Between a beer tap's housing and the tank fitting runs a tube that carries beer at up to 6 bar, holds the tap against 15 Nm of twist and 9 Nm of bending, and forms one half of its flow control. The housing's rear face is the datum: forward of it lies a 22 mm bore, 11 mm deep, with 24 internal serrations of 60 degrees, 19.7 to 21.5 mm across, from 6.3 to 9 mm deep; a sliding cone of 8 degrees a side must be stopped by its 17.92 mm guide at 9.6 mm deep, where its taper is 15.5 mm wide at 6.6 mm deep and needs 0.04 mm of air all round; behind, a nut with a 1-1/8-18 thread, 27.0 mm inside, and a 25.2 mm hole pulls from 4 mm, and the tank fitting takes a G5/8 thread and a metal stop at 95.5 mm. 20,000 a year.

Turned from stainless 304 bar, the shank needs no lining against beer. Its front face stops the cone's guide, and the tapered bore behind that face runs from 16.4 mm down to a plain 10 mm. Face and taper are cut in one chucking, because the distance between them sets the 0.04 mm gap.

Milled serrations, 21.2 mm over the tips, key it to the housing. They touch over about 24 × 0.75 × 2.3 = 41 mm², so 15 Nm at 10.2 mm radius gives 36 MPa. No milling cutter leaves a square end to the gaps between them. A 60-degree taper mill with a 0.8 mm nose radius, pointed at the axis, cuts them. If it stopped where the spigot begins, 6 mm deep, its centre would lie 7.1 mm deep and its round end would foul the housing's teeth, which reach to 6.3 mm. So it runs on into the spigot's edge until its centre is 6.6 mm deep; its round end then stops 0.7 mm short of the O-ring's groove. A disc cutter would run through that groove.

A 21.92 mm spigot centres the joint. Its groove, 19.6 mm across, squeezes a 1.5 mm O-ring by 20%. Behind the housing, the thread's 20.6 mm root round the 10 mm bore carries the bending: 9,000 / 809 = 11 MPa.

A flange 26.8 mm across and 4 mm thick sits between housing and nut. The G5/8 thread is smaller than the nut's hole, so the nut slips on from the tank end. After a neck for the nut, 25 mm across and 4.5 mm long, the thread covers the rest of the length.

The part in FreeCAD (millimetres):

```python
"""Shank. z runs back toward the tank; the housing's rear face lies at z = 86."""

from math import ceil, cos, radians, sin, tan
import FreeCAD as App
import Part
from FreeCAD import Vector

RUNNING = 0.08  # play on the diameter of running fits
EDGE = 0.4  # broken edges
SHANK_THREAD, SHANK_FLANK = (22.91, 25.4 / 14), 55  # G5/8, ISO 228
SHANK_MINOR = 20.59
SHANK_FLAT = 0.3
REAR_X = 86
SPIGOT_D = 22
TEETH = 24
TOOTH_FLANK = 30
TOOTH_TIP_D, TOOTH_ROOT_D, TOOTH_ROOT_R, TOOTH_END_X = 21.2, 18.9, 0.8, 80  # on the shank
MILL_X = 79.4  # the taper mill's centre stops here: its round end clears the housing's teeth and the O-ring's groove
CONE_X = 54
CONE_GUIDE_L = 19
CONE_NECK_L = 3
TAPER = 8
TAPER_D = 15.5
LEAST_GAP = 0.04
THROW = 2
LEAD_IN = 0.7
FLOW_TURN = 135
CONE_TRAVEL = THROW * (1 - cos(radians(FLOW_TURN)))
SHANK_X = CONE_X + CONE_GUIDE_L + CONE_TRAVEL  # its face stops the cone's guide, and so sets the least gap
SHANK_END_X, SHANK_BORE = 181.5, 10
SHANK_FLANGE_D, SHANK_FLANGE_X = 26.8, 90
SHANK_GROOVE, SHANK_RING_X = (19.6, 2.1), 82.5
SHANK_NECK_D, SHANK_NECK_X = 25, 94.5
SHANK_THREAD_X = SHANK_NECK_X + SHANK_THREAD[1]


def section(*corners):
    """Half the section of a round piece about z. A corner is (diameter, z)."""
    points = [Vector(d / 2, 0, z) for d, z in corners]
    return Part.makePolygon(points + points[:1])


def tooth_flank(d):
    """Where the flank of the shank's tooth gap on +x lies at about that diameter."""
    a, centre = radians(TOOTH_FLANK), TOOTH_ROOT_D / 2 + TOOTH_ROOT_R
    return d / 2, TOOTH_ROOT_R / cos(a) + (d / 2 - centre) * tan(a)


def make_shank_blank():  # z counts from the housing's front end
    d, spigot, (groove_d, groove_w) = SHANK_THREAD[0], SPIGOT_D - RUNNING, SHANK_GROOVE
    shut, slope = SHANK_X + CONE_NECK_L, 2 * tan(radians(TAPER))
    shut_d = TAPER_D + 2 * LEAST_GAP  # the taper all but fits the cone at the end of its travel
    half = section(
        (shut_d + (shut - SHANK_X) * slope, SHANK_X), (TOOTH_TIP_D - 2 * LEAD_IN, SHANK_X), (TOOTH_TIP_D, SHANK_X + LEAD_IN),
        (TOOTH_TIP_D, TOOTH_END_X), (spigot, TOOTH_END_X + EDGE),
        (spigot, SHANK_RING_X - groove_w / 2), (groove_d, SHANK_RING_X - groove_w / 2), (groove_d, SHANK_RING_X + groove_w / 2),
        (spigot, SHANK_RING_X + groove_w / 2), (spigot, REAR_X), (SHANK_FLANGE_D, REAR_X), (SHANK_FLANGE_D, SHANK_FLANGE_X),
        (SHANK_NECK_D, SHANK_FLANGE_X), (SHANK_NECK_D, SHANK_NECK_X), (d, SHANK_NECK_X), (d, SHANK_END_X - 1.3), (d - 2.6, SHANK_END_X),
        (SHANK_BORE, SHANK_END_X), (SHANK_BORE, shut + (shut_d - SHANK_BORE) / slope),
    )
    return Part.Face(half).revolve(Vector(0, 0, 0), Vector(0, 0, 1), 360)


def whitworth(root_d, crest_d):
    """One turn of the G5/8 groove, outside or inside. Its root and crest are flat"""
    pitch, mouth_d = SHANK_THREAD[1], crest_d + (0.1 if crest_d > root_d else -0.1)
    mouth = SHANK_FLAT + abs(mouth_d - root_d) * tan(radians(SHANK_FLANK / 2))
    groove = section((root_d, -SHANK_FLAT / 2), (mouth_d, -mouth / 2), (mouth_d, mouth / 2), (root_d, SHANK_FLAT / 2))
    sweep = Part.BRepOffsetAPI.MakePipeShell(Part.makeHelix(pitch, pitch, crest_d / 2))
    sweep.setBiNormalMode(Vector(0, 0, 1))  # keeps the groove upright and square to the axis
    sweep.add(groove)
    sweep.build()
    sweep.makeSolid()
    return sweep.shape()


(d, pitch), (x, y) = SHANK_THREAD, tooth_flank(SPIGOT_D)

# serrations
a, centre = radians(TOOTH_FLANK), TOOTH_ROOT_D / 2 + TOOTH_ROOT_R
root_x, root_y = centre - TOOTH_ROOT_R * sin(a), TOOTH_ROOT_R * cos(a)

mill_lines = Part.makePolygon([
    Vector(TOOTH_ROOT_D / 2, 0, MILL_X),
    Vector(x, 0, MILL_X),
    Vector(x, y, MILL_X),
    Vector(root_x, root_y, MILL_X),
])
mill_arc = Part.Arc(
    Vector(root_x, root_y, MILL_X),
    Vector(centre - TOOTH_ROOT_R * cos(a), TOOTH_ROOT_R * sin(a), MILL_X),
    Vector(TOOTH_ROOT_D / 2, 0, MILL_X),
).toShape()
mill_face = Part.Face(Part.Wire(mill_lines.Edges + [mill_arc]))
mill_end = mill_face.revolve(Vector(0, 0, MILL_X), Vector(1, 0, 0), 180)  # the round end that the mill leaves

gap_lines = Part.makePolygon([
    Vector(root_x, -root_y, SHANK_X),
    Vector(x, -y, SHANK_X),
    Vector(x, y, SHANK_X),
    Vector(root_x, root_y, SHANK_X),
])
gap_arc = Part.Arc(
    Vector(root_x, root_y, SHANK_X),
    Vector(TOOTH_ROOT_D / 2, 0, SHANK_X),
    Vector(root_x, -root_y, SHANK_X),
).toShape()
gap_face = Part.Face(Part.Wire(gap_lines.Edges + [gap_arc]))
gap = gap_face.extrude(Vector(0, 0, MILL_X - SHANK_X)).fuse(mill_end).Solids[0]
gaps = [gap.rotated(Vector(0, 0, 0), Vector(0, 0, 1), k * 360 / TEETH) for k in range(TEETH)]

turn = whitworth(SHANK_MINOR, d)
thread = [
    turn.translated(Vector(0, 0, SHANK_THREAD_X + k * pitch))
    for k in range(ceil((SHANK_END_X - SHANK_THREAD_X) / pitch))
]

result = make_shank_blank().cut(gaps).cut(thread)
Part.show(result)
```
